A vacuum nozzle's stainless tip slides by up to 6 mm each time it lands on a screw, thousands of times a day and without oil. The part wanted closes the nozzle from below, guides the tip and stops it at the bottom; it is unscrewed whenever the screw size changes. The nozzle's body is 20 mm in diameter with two flats 17 mm apart, and has an M14 x 1 thread 5 mm deep above its lower face. The tip's tube is 5.47 mm in diameter and its collar 8.8 mm; the collar rests 4 mm below that face, and the mouth then hangs 51 mm below it and should wander no more than about 0.1 mm. A spring presses the collar down with 3 N. Yearly need: 300.

Dry sliding on a stainless tube rules out another stainless part, which could gall. Brass runs well against it and turns quickly; nickel plating covers only the outside.

Guide length settles the height. The 5.5 mm bore leaves 0.03 mm of play and runs for 12 mm. The mouth hangs 35 mm below it, so it can wander 0.015 + 0.03 x 35 / 12 = 0.1 mm. A shorter guide would exceed that.

Above the guide the bore opens to 9.2 mm, which clears the collar and leaves the shoulder on which it rests. The spigot is 5 mm long with 3.5 mm of M14 x 1 thread and a relief, so the cap seats on its face.

Outside, the cap is 20 mm in diameter with two flats at 17 mm, so one spanner size fits cap and body. Its lower end tapers to 7.6 mm, leaving a wall of about 1 mm round the tube.

CAD program (build123d, mm):

```python
"""Nozzle cap, upright as fitted. z counts from the bench under the machine; the lower face of the nozzle's body lies at z = 299."""

from build123d import *

BRACKET_Z = (310, 319)
NOZZLE_Z = (283, 299, 308, 324)
NOZZLE_SEAT = 295
NOZZLE_R = 10
NOZZLE_FLATS = 17
CAP_NOSE, CAP_CONE_Z, CAP_GUIDE, CAP_BORE, CAP_RELIEF = 3.8, 289, 5.5, 9.2, (6.3, NOZZLE_Z[1] + 1.5)
CUT = Mode.SUBTRACT


def block(x0, x1, y0, y1, z0, z1, mode=Mode.ADD):
    with Locations(((x0 + x1) / 2, (y0 + y1) / 2, (z0 + z1) / 2)):
        Box(abs(x1 - x0), abs(y1 - y0), abs(z1 - z0), mode=mode)


def outline(points, mode=Mode.ADD):
    turn = sum(a[0] * b[1] - b[0] * a[1] for a, b in zip(points, points[1:] + points[:1]))
    Polygon(*(points if turn > 0 else points[::-1]), align=None, mode=mode)


def turned(profile, mode=Mode.ADD):
    """Revolves a profile of (radius, z) about Z."""
    with BuildSketch(Plane.XZ) as sketch:
        outline(profile)
    revolve(sketch.sketch, Axis.Z, mode=mode)


def spanner_flats():
    for side in (-1, 1):
        block(side * NOZZLE_FLATS / 2, side * NOZZLE_R, -NOZZLE_R, NOZZLE_R, NOZZLE_Z[0], BRACKET_Z[0], CUT)


(low, joint), (r, relief) = NOZZLE_Z[:2], CAP_RELIEF
with BuildPart() as cap:
    turned([(CAP_GUIDE / 2, low), (CAP_NOSE, low), (NOZZLE_R, CAP_CONE_Z), (NOZZLE_R, joint), (r, joint), (r, relief), (7, relief), (7, joint + 4.4), (6.4, joint + 5),
            (CAP_BORE / 2, joint + 5), (CAP_BORE / 2, NOZZLE_SEAT), (CAP_GUIDE / 2, NOZZLE_SEAT)])
    spanner_flats()

result = cap.part
```
